- A microscope's lamp arm overhangs its stand and rests on a leg of its own. This foot takes up the difference between that leg and an uneven bench.
- Datum: the bench top, on the leg's vertical axis.
- The leg is a 20 mm round bar whose lower end is 21 mm above the bench at the middle setting. It has an M6 × 1 thread 20 mm deep, in a hole 23 mm deep.
- Adjustment: 5 mm up and down, by fingers, with the microscope standing.
- Load: vertical. As the worst case, take the whole microscope rocking onto this foot: 35.6 kg × 9.81 + 20 N on the stage = 369 N.
- Water spills, and wiping with 70% ethanol.
- 400 needed a year.

Foot and screw are one piece, turned from free-cutting brass, which doesn't rust in spills, and blackened.

The M6 thread is 24 mm long. At the middle setting 12 mm of it is in the leg. Screwed out 5 mm, 7 mm still holds; screwed in 5 mm, it reaches 17 mm into the 20 mm thread, and the foot's rim is still 7 mm below the leg.

The weakest section is the 4.6 mm relief under the thread. At 369 N it carries 369 / 16.6 = 22 MPa, which is low for brass.

The rim is 28 mm across, so it stands out 4 mm all round from the 20 mm leg and fingers can turn it. It is 6.5 mm high, with its edges broken. Below it a 20 mm face, 2.5 mm high, bears on the bench at 369 / 314 = 1.2 MPa and keeps the rim clear of it. The face has no rubber pad, so it can slide round while the foot is turned.

The model, in FreeCAD:

```python
"""Levelling foot."""

import FreeCAD as App
import Part
from FreeCAD import Vector


def turned(*profile):
    """A profile of (diameter, z) revolved about z."""
    points = [Vector(d / 2, 0, z) for d, z in profile]
    section = Part.Face(Part.makePolygon(points + points[:1]))
    return section.revolve(Vector(0, 0, 0), Vector(0, 0, 1), 360)


# A male thread runs from its shoulder to its tip.
d, pitch, begin, end = 6, 1, 9, 33
core = d - 1.4 * pitch

# The thread is at its major diameter, with a relief at its shoulder and a chamfer at its tip.
result = turned(
    (0, 0), (20, 0), (20, 2.5), (27, 2.5), (28, 3), (28, 8.5), (27, 9),
    (core, begin), (core, begin + 1.6 * pitch), (d, begin + 1.6 * pitch),
    (d, end - 0.7 * pitch), (core, end), (0, end),
)
Part.show(result)
```
